Two lift chains of a forklift robot end on the fixed mast. This piece takes their pull.

Dimensions in mm; x from the column centre toward the mast's back, y from the centre line.
- Each chain ends in an M12 stud at x = 62, y = ±80.5, and pulls straight up with 5.5 kN. The studs are set by nuts from below.
- Beside them, two cables leave through M12 × 1.5 glands at x = 62, y = ±110.
- A folded 5 mm sheet tie joins the columns. Its back has its inner face at x = 98, and its two returns at y = ±337. The folds have a 5 mm inner radius. The piece goes inside it, at its lower edge.
- In front, the moving mast passes at x = 43.

The load comes on at every lift. One per robot, 200 robots a year.

Held only at its ends, a bar here would fail. With 5,500 N at 256.5 mm from each end, a section of 52 × 20 mm sees about 410 MPa, above the yield of S355. The sheet tie is the better beam, since its back stands upright. So the bar is made to be welded along the whole back, and to both returns as well. The chains pull 36 mm in front of the back seam, and the ends take that twist.

The bar is laser cut from 20 mm S355. It runs from x = 46 to 98 mm, which leaves 3 mm to the moving mast, and is 674 mm long to fill the tie. Its two rear corners are cut by 8 mm, to clear the folds.

The studs get 13.5 mm holes, with 9 mm of metal in front of them. The glands get M12 × 1.5 threads.

The model, in CadQuery:

```python
"""Anchor bar. It is welded to the back and to both returns of the middle tie."""

import cadquery as cq

SIDES = (-1, 1)  # the two sides of the centre line, along y
CLEAR = {3: 3.4, 4: 4.5, 5: 5.5, 6: 6.6, 8: 9, 10: 11, 12: 13.5}  # ISO 273
CH_H = 100
RAIL_Y = 360
SKIN = 2
ROLLER_GAP = 3
SIDE_OUT, SIDE_T = RAIL_Y - ROLLER_GAP, 20
SIDE_IN = SIDE_OUT - SIDE_T
TRACK_X = -22
COLUMN = 105
TIE_T, TIE_OUT = 5, COLUMN - SKIN
TIE_IN = TIE_OUT - TIE_T
RAM_X = -8
INNER_TIE_T = 15
CROSSHEAD_W = 110
SHEAVE_R = 70
SHEAVE_W = 41
SHEAVE_LIP = 4
SPACER_L = 9
PULLEY_W = 16
SHEAVE_IN = CROSSHEAD_W / 2 + SPACER_L - SHEAVE_LIP
LIFT_CHAIN_Y = SHEAVE_IN + SHEAVE_W / 2
PULLEY_Y = SHEAVE_IN + SHEAVE_W + 1 + PULLEY_W / 2
ANCHOR_T = 20


x, front, end = RAM_X + SHEAVE_R, TRACK_X + CH_H / 2 + INNER_TIE_T + 3, SIDE_IN
result = (
    cq.Workplane("XY")
    .polyline([(front, -end), (TIE_IN - 8, -end), (TIE_IN, 8 - end), (TIE_IN, end - 8), (TIE_IN - 8, end), (front, end)])
    .close()
    .extrude(ANCHOR_T)
    .faces(">Z")
    .workplane(origin=(0, 0, 0))
    .pushPoints([(x, s * LIFT_CHAIN_Y) for s in SIDES])
    .hole(CLEAR[12])
    .pushPoints([(x, s * PULLEY_Y) for s in SIDES])
    .hole(12)  # M12 x 1.5, for the cable glands
)
```
